Glue and fingers must be kept out of the front of a dispenser's upright slide. The slide's two arms reach forward past the cover on either side and carry a plate that travels in front of it, so the cover lives in the gap between. Depths are forward from the rail seats, heights down from the motor's axis.

- Between the arms: 83.6 mm.
- The slide's body comes forward to depth 23; the travelling plate's back is at depth 34.
- The fixed housing's front edges, on either side, are at depth 12.5. Just inside the left one, seen from the front, the slide's ends come within 3 mm of their buffers.
- End plates support the cover at depth 28, over a width of 58 mm. Their outer faces are at heights −53 and 267.
- Each end plate has two M3 threads, 14 mm either side of centre, at heights −49.5 and 263.5.
- Screw heads are 1.65 mm high and must also clear the travelling plate.
- It will be wiped clean daily. 500 a year.

There are 11 mm of depth to share between the moving parts, and the section is constant over 320 mm, so this is an extrusion in 6063-T6.

The wall is 3 mm. It rests on the end plates at depth 28 and its face lies at 31. With 1.65 mm of screw head on top, 1.35 mm remains to the travelling plate. The cover is 82 mm wide, which leaves 0.8 mm to each arm.

Short lips turn back along both sides to depth 24, 1 mm from the slide's body. They narrow the openings that the arms need and stiffen the long edges. The front is flat over 60 mm, where the screws and end plates are, and then bevels back 3 mm to the sides. It has no pockets, so it wipes clean. Four plain 3.4 mm holes are all the drilling.

The cover keeps fingers out from the front, but not from the sides. Between the housing's edge at 12.5 and the lip at 24, a slot of 11.5 mm stays open down each side; a fingertip fits in, and on the left can be caught between the slide and its buffers, which close to 3 mm. The lips can't close it, because the slide's body passes there up to depth 23. So hands must be kept away while the slide moves. The machine's designer is asked for a clear, interlocked hood round the bridge and the table, with its door in front. Inside it is 620 mm wide, 530 mm deep and 950 mm high above the bench, and it steps in round the air box, so that the air controls and the console stay outside. With the slide up, the glue cartridge's holder ends 702 mm above the bench, and the cartridge, 231 mm long with its nose, needs 933 mm to be lifted out. The door's switch has two contacts, one in series with each of the stop button's. Opening the door then acts like that button, and the slide's brake grips in 25 ms. The dispenser isn't sold without this hood, because the cover alone doesn't keep fingers out. The model doesn't have this hood yet.

The model, in FreeCAD:

```python
"""Z cover, drawn lying down: x runs down from the motor's axis, z forward from the rail seats."""

import FreeCAD as App
import Part
from FreeCAD import Vector

UP = Vector(0, 0, 1)
RIGHT = Vector(1, 0, 0)
BOTH = (-1, 1)
CLEAR = {3: 3.4, 4: 4.5, 5: 5.5, 6: 6.6}

Z_ENDS = (-46, 260)  # of the extrusion
SHIELD_HALF, SHIELD_FLAT, SHIELD_BACK, SHIELD_FRONT, SHIELD_T, SHIELD_SCREW = 41, 30, 24, 31, 3, 14
Z_END_T = 7
INSIDE = SHIELD_FRONT - SHIELD_T


def mirrored(*corners):
    """Corners (y, z) of a whole outline, from its right half."""
    return [*corners, *[(-y, z) for y, z in reversed(corners)]]


SHIELD_ENDS = (Z_ENDS[0] - Z_END_T, Z_ENDS[1] + Z_END_T)
SHIELD_SCREWS = [(x, s * SHIELD_SCREW) for x in (Z_ENDS[0] - Z_END_T / 2, Z_ENDS[1] + Z_END_T / 2) for s in BOTH]


def shield_section():
    corners = mirrored((SHIELD_FLAT, SHIELD_FRONT), (SHIELD_HALF, INSIDE), (SHIELD_HALF, SHIELD_BACK), (SHIELD_HALF - SHIELD_T, SHIELD_BACK), (SHIELD_HALF - SHIELD_T, INSIDE - 2), (SHIELD_FLAT, INSIDE))
    points = [Vector(SHIELD_ENDS[0], y, z) for y, z in corners]
    return Part.Face(Part.makePolygon(points + points[:1]))


cover = shield_section().extrude(RIGHT * (SHIELD_ENDS[1] - SHIELD_ENDS[0]))

# the long outer edges, where the slopes meet the sides
edges = [e for e in cover.Edges
         if abs(abs(e.CenterOfMass.y) - SHIELD_HALF) < 0.01 and abs(e.CenterOfMass.z - INSIDE) < 0.01]
cover = cover.makeFillet(1, edges)

holes = [Part.makeCylinder(CLEAR[3] / 2, SHIELD_T + 2, Vector(x, y, INSIDE - 1), UP) for x, y in SHIELD_SCREWS]
cover = cover.cut(holes)

result = cover
Part.show(result)
```
